A plastic cover closes the electronics in the shin link of a worn lifting suit. Something has to seal its rim against rain and grinding dust, ten times a year.

Datum: the cover's upper end on its centreline, y down the leg.

- The rim is 60 mm wide and 240 mm long, with R3 corners and a 2 mm wall. The cover's feet hold it 1.3 mm above the link.
- The link's pockets reach 26 mm to each side of the centreline, and wires and sensors fill them.
- At both ends, rubber cable grommets in their pockets stand on the seal, from the end to 9 mm in.
- Cover feet, 8 mm across, pass down to the link on the centreline at y = 10, 42, 173 and 222.
- The cover comes off for service and must seal again.
- The link is anodised aluminium; the seal may be glued to it.

The gap is fixed at 1.3 mm by the cover's feet, so the seal only has to be soft and a little too thick. I use 2 mm closed-cell foam. It is squeezed by about a third, soaks up no water, and springs back when the cover is lifted. It is cut by laser as one closed frame, so there is no joint to leak.

The long sides are 4 mm wide, which fills the land between the pockets and the link's edge and gives the 2 mm rim some margin. The ends are 9 mm wide, because the cable grommets need foam under their full depth.

Three of the cover's feet fall inside the opening. The first, at y = 10, would stand partly on the end strip, so a 9 mm hole bites into it there. That still leaves 5.5 mm of unbroken foam outside the foot.

The model, in build123d:

```python
"""Shank gasket.

The origin is on the centreline, 76 mm above the cover's upper end, and y runs up the leg; the link's face is z = 0.
"""

from math import radians, tan
from build123d import *

DRILL_POINT = 140
UP = (0, 0, 1)
GAUGE_AT = (26, -120, 8.5)
COVER_GASKET = 2
GROMMET_T = 6
PORT_LIP = 1.5
SHANK_W = 60
SHIELD_Y = (-76, -316)
SHIELD_SCREWS = (-86, -118, -249, -298)


def toward(at, way):
    return Plane(at, z_dir=way).location


def spun(outline):
    return Solid.revolve(Face(Wire.make_polygon([(r, 0, z) for r, z in outline])), 360, Axis.Z)


def sink(spots, way, outline):
    with Locations(*[toward(spot, way) for spot in spots]):
        add(spun(outline), mode=Mode.SUBTRACT)


def point(d):
    return d / 2 / tan(radians(DRILL_POINT / 2))


def holes(spots, way, d, depth, lead=0, blind=False):
    """Plain holes from these mouths; a blind one ends in the drill's point."""
    mouth = [(d / 2 + lead, 0), (d / 2, lead)] if lead else [(d / 2, 0)]
    sink(spots, way, [(0, 0), *mouth, (d / 2, depth), (0, depth + blind * point(d))])


def block(x, y, z, radius=0, about=Axis.Z, mode=Mode.ADD):
    """A box between these limits, its edges along one axis rounded."""
    low, high = zip(*map(sorted, (x, y, z)))
    box = Solid.make_box(*(b - a for a, b in zip(low, high)), Plane(low))
    add(box.fillet(radius, box.edges().filter_by(about)) if radius else box, mode=mode)


x, land = SHANK_W / 2, GROMMET_T + 2 * PORT_LIP
with BuildPart() as gasket:
    block((-x, x), SHIELD_Y, (0, COVER_GASKET), 3)
    block((-GAUGE_AT[0], GAUGE_AT[0]), (SHIELD_Y[0] - land, SHIELD_Y[1] + land), (0, COVER_GASKET), 3, mode=Mode.SUBTRACT)
    holes([(0, SHIELD_SCREWS[0], 0)], UP, 9, COVER_GASKET)

result = gasket.part
```
